Currents induced in this conductor turn the outer rotor of a fan motor: 0.3 Nm at about 2,500 rpm in a two-pole field of 3,000 rpm. It sits in a ring-shaped steel core, 30 mm long, with a 76.7 mm bore and 26 round holes of 5.5 mm on an 84 mm circle. Beyond both ends of the core, fixed winding heads reach out to 36 mm radius and need 3 mm of clearance; they begin 6.8 mm from the core. A steel cup with a 52 mm inside radius surrounds everything. Its floor is 18.5 mm from the front of the core, and a fixed lip stands 16.5 mm from the back. The rotor runs continuously, and 20,000 are needed a year.

All 26 bars must join two end rings with no loose contact, so the whole cage is die-cast through the core in one shot. The alloy is A380. It conducts much worse than pure aluminium, so the rings use most of the room there is.

In a two-pole field each ring carries 1 / (2 sin(180°/26)) = 4.1 times the current of one bar. A bar has 24 mm². A ring 15 mm high, between radii of 38.8 and 49 mm, has about 145 mm², or six times as much. Even so, the two rings together lose about twice as much power as the bars, so their section matters most.

The inner face opens to 39.4 mm at the end. That is draft for the die, and it keeps 3 mm to the winding heads. The outer face tapers as well. The straight round bars simply fill the core's holes and lock the cage to it.

The model, in CadQuery:

```python
"""Rotor cage."""

import cadquery as cq

STACK = 30
BARS = 26
BAR_D = 5.5
BAR_R = 42
CAGE_R, END_RING = (38.8, 49), 15  # bars and rings are sized for A380, twice what pure aluminium needs

bars = cq.Workplane("XY").polarArray(BAR_R, 0, 360, BARS).circle(BAR_D / 2).extrude(STACK)

top_ring = (
    cq.Workplane("XZ")
    .polyline([
        (CAGE_R[0], STACK),
        (CAGE_R[1], STACK),
        (CAGE_R[1] - 0.4, STACK + END_RING),
        (CAGE_R[0] + 0.6, STACK + END_RING),
    ])
    .close()
    .revolve(360, (0, 0, 0), (0, 1, 0))
)
bottom_ring = top_ring.mirror("XY", (0, 0, STACK / 2))

result = bars.union(top_ring).union(bottom_ring)
```
